- Carries a drone's lift motor on top of its arm.
- Datum: where the motor's axis crosses the arm's axis; x outwards, z up.
- Below: two clamp rings and an end block on the arm, all 60 mm wide with tops at z = 39. M4 threads in both sides, at z = 29 and x = −42, −18, 6 and 30.
- Above: the motor's flat foot, 80 mm across, with four M6 threads 10 mm deep on a 64 mm circle, at 45° to the arm. Its 25 mm shaft end stands 1.5 mm below the foot. The foot may lie up to z = 60.
- On one side a controller plate reaches up to z = 16. The controller on it stands from y = −32 outwards, ends at x = −52 and reaches up to z = 35.
- On both sides of the end block, the heads of its M4 screws reach up to z = 17.8.
- Load: 800 N of lift and 65 N·m of torque.
- The motor should come off together with this part.
- 48 a year, outdoors.

Screws from the side let the motor and its seat lift off as one, so I make a channel that straddles the arm's fittings. It is milled from 6061-T6 billet, 102 mm long and 68 mm wide, with a 6 mm top and cheeks about 4 mm thick. The inside is 60.1 mm wide, to slip over the 60 mm fittings.

The top face is at z = 50. Its underside, at z = 44, clears the fittings by 5 mm, which leaves room for the 3.3 mm heads of the motor's screws. M6 × 16 screws then use all 10 mm of thread.

Torque acts as a couple between the cheeks: 65 N·m / 64 mm is about 1 kN each, or 254 N a screw. With 100 N of lift that makes 273 N, little for an M4.

The cheeks end at z = 20, 4 mm above the controller's plate and 2.2 mm above the screw heads on the end block. The saddle's end at x = −51 leaves 1 mm to the controller for tolerances; at 104 mm long, the saddle would touch it. A 42 mm hole clears the shaft's end, and two slots save weight. One cheek also has a small M3 thread near the top.

The part in CadQuery (millimetres):

```python
"""Motor saddle."""

import cadquery as cq

BOTH = (1, -1)
PITCH = {3: 0.5, 4: 0.7, 5: 0.8, 6: 1}
CLEAR = {3: 3.4, 4: 4.5, 5: 5.5, 6: 6.6}
ROTOR_AT = 1200
MOUNT_W = 60
MOUNT_RING_AT = (1158, 1182)
SADDLE_SCREW_AT = (1206, 1230)
SADDLE_SCREW_Z = 29
SADDLE_L, SADDLE_TOP, SADDLE_T, CHEEK_T, CHEEK_FROM = 102, 50, 6, 4, 20  # the length leaves 1 to the controller
BASE_BOLT_CIRCLE = 64


def tap(point, size, engaged):
    """Blind threads: tapped and then drilled 1.5 pitches further each, to a 118 degree point."""
    core, thread = (size - PITCH[size]) / 2, engaged + 1.5 * PITCH[size]
    hole = thread + 1.5 * PITCH[size]
    return (
        cq.Workplane("XY", origin=point)
        .polyline([(0, 0), (size / 2, 0), (size / 2, thread), (core, thread), (core, hole), (0, hole + 0.6 * core)])
        .close()
        .revolve(360, (0, 0), (0, 1))
    )


SADDLE_SEATS = [(at - ROTOR_AT, 0) for at in MOUNT_RING_AT + SADDLE_SCREW_AT]
SADDLE_TOP_SEAT = (SADDLE_SCREW_AT[1] - ROTOR_AT, -MOUNT_W / 2 - CHEEK_T, SADDLE_TOP - SADDLE_T / 2 - 0.5)

saddle = (
    cq.Workplane("XY", origin=(0, 0, CHEEK_FROM))
    .box(SADDLE_L, MOUNT_W + 2 * CHEEK_T, SADDLE_TOP - CHEEK_FROM, centered=(True, True, False))
    .edges("|Z")
    .fillet(2)
)
channel = cq.Workplane("XY", origin=(0, 0, -SADDLE_T)).box(
    SADDLE_L, MOUNT_W + 0.1, SADDLE_TOP, centered=(True, True, False)
)
saddle = saddle.cut(channel)

top = cq.Workplane("XY", origin=(0, 0, SADDLE_TOP))
saddle = (
    saddle.cut(top.circle(21).extrude(-SADDLE_T))
    .cut(top.pushPoints([(i * 39, 0) for i in BOTH]).slot2D(40, 14, 90).extrude(-SADDLE_T))
    .cut(top.polarArray(BASE_BOLT_CIRCLE / 2, 45, 360, 4).circle(CLEAR[6] / 2).extrude(-SADDLE_T))
)

cheek_holes = (
    cq.Workplane("XZ", origin=(0, 0, SADDLE_SCREW_Z))
    .pushPoints(SADDLE_SEATS)
    .circle(CLEAR[4] / 2)
    .extrude(MOUNT_W / 2 + CHEEK_T, both=True)
)
saddle = saddle.cut(cheek_holes).cut(tap(SADDLE_TOP_SEAT, 3, 4))

result = saddle
```
